Two of these plates, one on each side of a 0.2 mm core, form the root that holds a microrobot's wing. From the core's outer edge, at mid-height, the core runs 0.5 mm inward and is 1.8 mm tall; a 0.1 mm drive film of the same size is bonded on the outside of each plate, and the two films' middle planes must lie 0.5 mm apart. The wing's tab starts at the same edge, between heights 0.3 and 0.9, and narrows to 0.3 to 0.45 between 1.0 and 2.1 mm out. Below the tab the wing hangs from 0.2 mm outward and swings 66 degrees each way about height 0. The root takes 0.55 N mm sideways at 330 Hz; 80 plates a year.

The thickness follows from the films: 0.5 less one film and the core leaves 0.2 mm, so each plate is 0.1 mm. Only a stiff sheet will do at that thickness, so I use carbon laminate, cut by laser.

The inner part is a rectangle of 0.5 × 1.8 mm, the bonding area for core and film. From there an arm runs 1.85 mm out along the wing's tab. It is 0.6 mm deep at first and tapers to 0.15 mm, so the grip on the tab fades out instead of ending at a hard edge. The arm's lower edge lies at height 0.3, and below it the plate ends at the core. That leaves the wing's 0.2 mm gap free for its swing.

Two arms, 0.2 mm apart and 0.6 mm deep, have a modulus of 0.014 mm³, so 0.55 N mm stresses them to about 39 MPa. The inside corner has a 0.16 mm radius.

CAD program (build123d, mm):

```python
"""Root cheek."""

from build123d import *

CORNER = 0.08                   # half the radius of the inside corner
CHEEK = 0.1                             # the wing root is two cheeks with a ply between them
LINK_W = 1.8
SHORT_L = 0.5
SPAR_W = 0.15
HINGE_GAP = 0.6
SPAR_UNDER = HINGE_GAP / 2
SPAR_TOP = SPAR_UNDER + SPAR_W
CHEEK_KNEE, CHEEK_END = 0.75, 1.85


def near(sketch, *points):
    """The corners of a sketch that lie nearest to these points."""
    return [sketch.vertices().sort_by_distance((*point, 0))[0] for point in points]


with BuildPart() as part:
    with BuildSketch() as outline:
        Polygon((-SHORT_L, -LINK_W / 2), (0, -LINK_W / 2), (0, SPAR_UNDER), (CHEEK_END, SPAR_UNDER),
                (CHEEK_END, SPAR_TOP), (CHEEK_KNEE, LINK_W / 2), (-SHORT_L, LINK_W / 2), align=None)
        fillet(near(outline, (0, SPAR_UNDER)), 2 * CORNER)
    extrude(amount=CHEEK)

result = part.part
```
